- Housing of a robot gripper with two air pistons in line. Datum: mounting face, Z 0. 200 a year, air to 8 bar.
- Robot: three M6 (30°, 150°, 270°) and two 5 mm pins (0°, 180°) on a 35 mm circle. M5 air connections at the rear (x ±9, y −14) and in the side at Z 15.5.
- Rear piston: 23 mm bore, Z 2.5 to 15.1. Its seal rests at Z 7.2 to 9.2.
- Divider: 25 mm seat, its flange on a step at Z 18.1; 31 mm retaining ring at Z 19.4.
- Front piston: 30 mm bore from there to the front; its seal starts at Z 21.9.
- All these enter from the front. The room behind the divider must breathe.
- Hand ring: 47.5 mm bore, Z 37.5 to 39.5.
- Head: three M3 screws from the rear through 5 mm pillars at radius 19 (90°, 210°, 330°), ends at Z 37.5.
- A 3 mm pin, sliding at radius 18 (270°) back to Z 26.8, must be clampable.
- Piston switches: 4 mm C-slot type.

Two bores and a divider seat must share one axis, so the body is turned from 6061-T6 bar with both cylinders cut in one chucking. Ports and slots are milled afterwards. Hard anodising gives the pistons a hard surface.

The outside is 50 mm. Four switch slots reach in to radius 17, which leaves 2 mm of wall to the 30 mm bore and 1.5 mm at the retaining groove. At 8 bar the hoop stress there is 0.8 × 15.5 / 1.5 = 8 MPa. The 2.5 mm floor sees about 0.75 × 0.8 × (11.5 / 2.5)² = 13 MPa.

A drilled passage joins each rear port to its side port. One runs to Z 21.1 and breaks into the front bore behind the piston's seal. The other stops short of the step, and a plugged 1.6 mm cross hole at Z 6.3 feeds the rear cylinder, again behind the seal. Seals therefore never cross an edge. A 1.2 mm hole into a switch slot vents the divider.

The pin's hole leaves 1.45 mm to the cylinder, and an M3 screw reaches it from the side.

The part in FreeCAD (millimetres):

```python
"""Body."""

import FreeCAD as App
import Part
from FreeCAD import Vector
from math import atan2, cos, degrees, radians, sin, tan

OUTER_D = 50
JAWS = 6
HALF_PITCH = 180 / JAWS
JAW_ANGLES = [2 * HALF_PITCH * k for k in range(JAWS)]
BLADE_ANGLES = [a + HALF_PITCH for a in JAW_ANGLES]
LEAD_IN = 0.3
DRILL_POINT = 140
COARSE = {2: 0.4, 2.5: 0.45, 3: 0.5, 4: 0.7, 5: 0.8, 6: 1}  # ISO metric pitches
TAP_RUNOUT = 2  # pitches drilled beyond a blind thread
TAP_LEAD = 1.5  # pitches at a blind thread's end that are not cut full
M3_CLEAR = 3.4
EJECT_STROKE = 5
GROOVE_W = 2
LAND = 0.8
SPREAD_BORE, DIVIDER_BORE, EJECT_BORE = 30, 25, 23
MOUTH_LEAD_D, MOUTH_LEAD_L, STEP_LEAD_D, STEP_LEAD_L = 1, 1.5, 0.7, 0.6  # lead-ins: on diameter, and length
SPREAD_MAGNET_T = 1.5
FLOOR_Z = 2.5
EJECT_FOOT_H, EJECT_FRONT_LAND = 3.9, 1.1
EJECT_PISTON_H = EJECT_FOOT_H + LAND + GROOVE_W + EJECT_FRONT_LAND
DIVIDER_Z = FLOOR_Z + EJECT_PISTON_H + EJECT_STROKE
DIVIDER_GAP = 0.2  # behind it, the way to the vent
DIVIDER_PLUG_H = LAND + GROOVE_W
DIVIDER_FLANGE_T = 1.3
STEP_Z = DIVIDER_Z + DIVIDER_PLUG_H
CIRCLIP_Z = STEP_Z + DIVIDER_FLANGE_T
CIRCLIP_GROOVE_D = 31
CIRCLIP_GROOVE_W = 0.8
SPREAD_PISTON_Z = CIRCLIP_Z + 0.2
SPREAD_NOSE_H = SPREAD_MAGNET_T  # carries the magnet, inside the circlip
BODY_L = 37.5
SPIGOT_D, SPIGOT_H, SPIGOT_PLAY = 47.5, 2, 0.1  # carries the ring
BODY_H = BODY_L + SPIGOT_H
SLOT_ANGLES = (50, 70, 110, 130)
SLOT_W, SLOT_FLOOR_R, SLOT_L = 3, 17, 33.5
C_SLOT_D, C_SLOT_L = 4.2, 38.7  # each slot's floor is a 4 mm C-slot for cylinder switches, and runs on past its mouth
C_SLOT_R = SLOT_FLOOR_R + C_SLOT_D / 2
MOUNT_PCD, MOUNT_ANGLES = 35, (30, 150, 270)
MOUNT_THREAD, MOUNT_DEPTH = 6, 10
MOUNT_DOWEL_D, MOUNT_DOWEL_DEPTH = 5, 8  # H7, for ISO 8734 pins
REAM_RUNOUT = 0.6
PORT_THREAD = 5  # M5 air ports to ISO 261
PORT_PLUG_L, FEED_PLUG_L, PLUG_SUNK = 4, 3, 0.25  # a plug comes tight where the full thread ends, just under the face
REAR_PORT_X, REAR_PORT_Y = 9, -14
REAR_PORT_DEPTH = PLUG_SUNK + PORT_PLUG_L + TAP_LEAD * COARSE[PORT_THREAD]
SIDE_PORT_X, SIDE_PORT_Z, SIDE_PORT_DEPTH, SIDE_PORT_DRILLED = 6.5, 15.5, 5, 7.8
PORT_FLAT_R, PORT_FLAT_FROM, PORT_FLAT_TO = 22.5, 9, 23
AIR_WAYS = {"spread": (1, SPREAD_PISTON_Z + SPREAD_NOSE_H), "eject": (-1, STEP_Z - 1.3)}
FEED_D, FEED_Z = 1.6, 6.3  # the eject feed lies beyond the rear port's thread and behind the seal
FEED_PLUG_DEPTH = PLUG_SUNK + FEED_PLUG_L + TAP_LEAD * COARSE[3]
FEED_ANGLE = degrees(atan2(REAR_PORT_Y, -REAR_PORT_X))
FEED_DEPTH = (OUTER_D - EJECT_BORE) / 2 + 0.5
VENT_D, VENT_ANGLE, VENT_Z = 1.2, SLOT_ANGLES[1], DIVIDER_Z  # in the corner behind the divider
VENT_DEPTH = SLOT_FLOOR_R - DIVIDER_BORE / 2 + 0.2
LOCK_ANGLE = 270
LOCK_Z = 35.2
LOCK_PIN_D = 3
LOCK_PIN_R = 18
LOCK_PIN_PLAY = 0.1
LOCK_PIN_DEPTH = 13.5
LOCK_THREAD_DEPTH = OUTER_D / 2 - LOCK_PIN_R - 0.2
PILLAR_R, PILLAR_ANGLES = 19, BLADE_ANGLES[1::2]
PILLAR_D = 5
PILLAR_SEAT = 2
HEAD_SCREW_Z = 7.5
HEAD_SCREW_BORE = 5.8
UP = Vector(0, 0, 1)
DOWN = Vector(0, 0, -1)


def polar(r, angle, z=0):
    return Vector(r * cos(radians(angle)), r * sin(radians(angle)), z)


def inward(angle):
    """Direction from that angle to the axis."""
    return polar(-1, angle)


def point_length(d):
    return d / 2 / tan(radians(DRILL_POINT / 2))


def drilled_for(d, depth):
    """Depth of the core hole under a blind thread."""
    return depth + TAP_RUNOUT * COARSE[d]


def drilled_to_ream(d):
    return round(d - 0.1, 1)


def sink(start, way, d, depth):
    """A flat-bottomed hole from start, as a list of solids to cut."""
    return [Part.makeCylinder(d / 2, depth, start, way)]


def drill(start, way, d, depth):
    point = Part.makeCone(d / 2, 0, point_length(d), start + way * depth, way)
    return sink(start, way, d, depth) + [point]


def tap(start, way, d, depth, drilled=None):
    core = drill(start, way, d - COARSE[d], drilled or drilled_for(d, depth))
    return sink(start, way, d, depth) + core


def ream(start, way, d, depth):
    return sink(start, way, d, depth) + drill(start, way, drilled_to_ream(d), depth + REAM_RUNOUT)


def lead_in(start, way, d):
    return [Part.makeCone(d / 2 + LEAD_IN, d / 2, LEAD_IN, start, way)]


C = LEAD_IN
# (diameter, z) points
BODY_OUTSIDE = [(SPIGOT_D - SPIGOT_PLAY - 2 * C, BODY_H), (SPIGOT_D - SPIGOT_PLAY, BODY_H - C), (SPIGOT_D - SPIGOT_PLAY, BODY_L), (OUTER_D, BODY_L), (OUTER_D, 0)]
BODY_INSIDE = [(SPREAD_BORE + MOUTH_LEAD_D, BODY_H), (SPREAD_BORE, BODY_H - MOUTH_LEAD_L), (SPREAD_BORE, STEP_Z),
               (DIVIDER_BORE + STEP_LEAD_D, STEP_Z), (DIVIDER_BORE, STEP_Z - STEP_LEAD_L), (DIVIDER_BORE, DIVIDER_Z - DIVIDER_GAP),
               (EJECT_BORE + STEP_LEAD_D, DIVIDER_Z - DIVIDER_GAP), (EJECT_BORE, DIVIDER_Z - DIVIDER_GAP - STEP_LEAD_L), (EJECT_BORE, FLOOR_Z)]

section = [Vector(d / 2, 0, z) for d, z in BODY_OUTSIDE + [(0, 0), (0, FLOOR_Z)] + BODY_INSIDE[::-1]]
body = Part.Face(Part.makePolygon(section + section[:1])).revolve(Vector(0, 0, 0), UP, 360)
cuts = sink(Vector(0, 0, CIRCLIP_Z), UP, CIRCLIP_GROOVE_D, CIRCLIP_GROOVE_W)

# Switch slots, open at the mounting face: a round floor, and a narrower mouth whose lips hold the switch
w = SLOT_W / 2
sides = Part.makePolygon([
    Vector(C_SLOT_R, -w, SLOT_L - w),
    Vector(C_SLOT_R, -w, 0),
    Vector(C_SLOT_R, w, 0),
    Vector(C_SLOT_R, w, SLOT_L - w),
])
end = Part.Arc(Vector(C_SLOT_R, w, SLOT_L - w), Vector(C_SLOT_R, 0, SLOT_L), Vector(C_SLOT_R, -w, SLOT_L - w))
mouth = Part.Face(Part.Wire(sides.Edges + [end.toShape()])).extrude(Vector(OUTER_D / 2 - SLOT_FLOOR_R, 0, 0))
for angle in SLOT_ANGLES:
    cuts += sink(polar(C_SLOT_R, angle), UP, C_SLOT_D, C_SLOT_L)
    cuts.append(mouth.rotated(Vector(0, 0, 0), UP, angle))
cuts += drill(polar(C_SLOT_R, VENT_ANGLE, VENT_Z), inward(VENT_ANGLE), VENT_D, C_SLOT_D / 2 + VENT_DEPTH)

# Mounting face
for angle in MOUNT_ANGLES:
    cuts += tap(polar(MOUNT_PCD / 2, angle), UP, MOUNT_THREAD, MOUNT_DEPTH)
for side in (-1, 1):
    start = Vector(side * MOUNT_PCD / 2, 0, 0)
    cuts += ream(start, UP, MOUNT_DOWEL_D, MOUNT_DOWEL_DEPTH)
    cuts += lead_in(start, UP, MOUNT_DOWEL_D)

# Air: a passage joins each rear port to its side port, and a plugged cross hole feeds the ejector from its passage
cuts.append(Part.makeBox(OUTER_D, OUTER_D, PORT_FLAT_TO - PORT_FLAT_FROM,
                         Vector(-OUTER_D / 2, -PORT_FLAT_R - OUTER_D, PORT_FLAT_FROM)))
for side, length in AIR_WAYS.values():
    cuts += tap(Vector(side * REAR_PORT_X, REAR_PORT_Y, 0), UP, PORT_THREAD, REAR_PORT_DEPTH, length)
    cuts += tap(Vector(side * SIDE_PORT_X, -PORT_FLAT_R, SIDE_PORT_Z), Vector(0, 1, 0),
                PORT_THREAD, SIDE_PORT_DEPTH, SIDE_PORT_DRILLED)
start = polar(OUTER_D / 2, FEED_ANGLE, FEED_Z)
cuts += tap(start, inward(FEED_ANGLE), 3, FEED_PLUG_DEPTH)
cuts += drill(start, inward(FEED_ANGLE), FEED_D, FEED_DEPTH)

# Lock pin and lock screw
start = polar(LOCK_PIN_R, LOCK_ANGLE, BODY_H)
cuts += ream(start, DOWN, LOCK_PIN_D + LOCK_PIN_PLAY, LOCK_PIN_DEPTH)
cuts += lead_in(start, DOWN, LOCK_PIN_D + LOCK_PIN_PLAY)
cuts += tap(polar(OUTER_D / 2, LOCK_ANGLE, LOCK_Z), inward(LOCK_ANGLE), 3, LOCK_THREAD_DEPTH)

# Pillar seats and head screws
for angle in PILLAR_ANGLES:
    start = polar(PILLAR_R, angle, BODY_H)
    cuts += sink(start, DOWN, PILLAR_D, PILLAR_SEAT)
    cuts += lead_in(start, DOWN, PILLAR_D)
    cuts += sink(start, DOWN, M3_CLEAR, BODY_H)
    cuts += sink(polar(PILLAR_R, angle), UP, HEAD_SCREW_BORE, HEAD_SCREW_Z)

for tool in cuts:
    body = body.cut(tool)

result = body.removeSplitter()
Part.show(result)
```
